Carries the electrical parts in a robot's hood, and the first clamp of its cable harness. 150 a year; dry, at rest.

Datum: shoulder axis, underside of the shelf z = 0, x toward the motor.
- Rests on four Ø10 posts with M4 screws at (−34, ±12) and (41, ±42).
- The harness, Ø15.2, drops through a grommet on the axis that needs a Ø28 hole in 2 mm sheet.
- Before that it is gripped at z = 94 by a clamp whose flat back stands at x = −42 and whose M4 screw sits at y = 15.
- Circuit board: four M3 at (±30, 22) and (±30, 45). Power block: M3 at (−21, −29) and (29, −29). Cell holder: M3 at (33, ±7). Earth lug: M4 at (−33, −40).
- Free space: x from −50 to 51 (above z = 75 only to 25, for a motor's plugs), y ±60, z up to 155.

The brief asks for a floor for the electrical parts and a clamp point 94 mm above it. One 2 mm sheet does both: a floor 91 × 104 mm, with its front edge bent up into a mast 106 mm high. A separate mast would need its own screws and could work loose under the harness's pull.

The bend, at 2 mm inner radius, puts the mast's inner face at x = −42, where the clamp's back lies. The mast's top corners are cut off by 24 mm, the floor's rear corners by 3 mm.

Threads in 2 mm steel would hold few turns. The board therefore gets pressed-in standoffs, and the power block, cell holder and earth lug get clinch nuts, in 4.2 and 5.4 mm holes. The two standoffs at y = 45 set the sheet's width. M3 standoffs need about 6 mm from their centre to the edge: pressed in nearer, they bulge the edge and hold poorly. A sheet 98 mm wide would leave them only 4 mm; 104 mm gives them 7 mm and still fits the free space. These small holes are drilled in a jig. Outline and grommet hole are laser-cut. Zinc plating protects the DC01 sheet and leaves the earth lug a conducting face.

CAD program (FreeCAD, mm):

```python
"""Shelf."""

import math
import FreeCAD as App
import Part
from FreeCAD import Vector

SHEET, SHEET_R = 2, 2                       # steel sheet and its inner bend radius
CLEAR = {3: 3.4, 4: 4.5, 5: 5.5}


def both_sides(*points):
    return [(x, way * y) for x, y in points for way in (1, -1)]


def moved(points, dx):
    return [(x + dx, y) for x, y in points]


CLINCH = {3: (6.3, 1.5, 4.2), 4: (7.9, 2, 5.4)}         # self-clinching nuts: body, height, hole
SHELF = (-44, 47, 104)                      # front, back, width: the outer standoffs need 6 mm to the edge
MAST_H, MAST_CLAMP_Z = 106, 94              # its front is bent up, and carries the harness's first clamp
SHELF_POSTS = both_sides((-34, 12), (41, 42))
CLAMP_REACH = 15
GROMMET_HOLE = 28
BOARD_Y = 33.5
BOARD_SCREWS = both_sides((-30, 11.5), (30, 11.5))
CONNECTOR_X = 4
TRUNK_Y = -29
CONNECTOR_SCREWS = [(CONNECTOR_X + way * 25, TRUNK_Y) for way in (-1, 1)]
CELL_X, CELL_SCREWS = 33, both_sides((0, 7))
SHELF_EARTH = (-33, -40)


def rounds(points, d, low, high):
    """Upright cylinders between two heights."""
    return [Part.makeCylinder(d / 2, high - low, Vector(x, y, low)) for x, y in points]


AXIS = [(0, 0)]


def bent_section(front, back, height, y, t, r):
    """Section of the bent sheet, upright at the given y."""
    cx, cz = front + t + r, t + r           # centre of the bend

    def line(x1, z1, x2, z2):
        return Part.LineSegment(Vector(x1, y, z1), Vector(x2, y, z2)).toShape()

    def bend(start, radius, end):
        k = radius * math.sqrt(0.5)
        return Part.Arc(Vector(*start), Vector(cx - k, y, cz - k), Vector(*end)).toShape()

    return Part.Face(Part.Wire([
        line(front, height, front, cz),
        bend((front, y, cz), r + t, (cx, y, 0)),
        line(cx, 0, back, 0),
        line(back, 0, back, t),
        line(back, t, cx, t),
        bend((cx, y, t), r, (front + t, y, cz)),
        line(front + t, cz, front + t, height),
        line(front + t, height, front, height)]))


SHELF_CORNERS = (24, 3)
SHELF_NUTS, STANDOFFS = CONNECTOR_SCREWS + moved(CELL_SCREWS, CELL_X), [(x, y + BOARD_Y) for x, y in BOARD_SCREWS]

section = bent_section(SHELF[0], SHELF[1], MAST_H, -SHELF[2] / 2, SHEET, SHEET_R)
part = section.extrude(Vector(0, SHELF[2], 0))

# corners of the mast's top and of the shelf's back
sides = [e for e in part.Edges if abs(abs(e.CenterOfMass.y) - SHELF[2] / 2) < 0.01]
part = part.makeChamfer(SHELF_CORNERS[0], [e for e in sides if abs(e.CenterOfMass.z - MAST_H) < 0.01])
sides = [e for e in part.Edges if abs(abs(e.CenterOfMass.y) - SHELF[2] / 2) < 0.01]
part = part.makeChamfer(SHELF_CORNERS[1], [e for e in sides if abs(e.CenterOfMass.x - SHELF[1]) < 0.01])

holes = rounds(AXIS, GROMMET_HOLE, 0, SHEET)
holes += rounds(SHELF_POSTS, CLEAR[4], 0, SHEET)                        # post screws
holes += rounds(SHELF_NUTS + STANDOFFS, CLINCH[3][2], 0, SHEET)         # clinch nuts and standoffs
holes += rounds([SHELF_EARTH], CLINCH[4][2], 0, SHEET)                  # earth nut
holes.append(Part.makeCylinder(CLEAR[4] / 2, SHEET, Vector(SHELF[0], CLAMP_REACH, MAST_CLAMP_Z), Vector(1, 0, 0)))     # clamp screw

result = part.cut(holes)
Part.show(result)
```
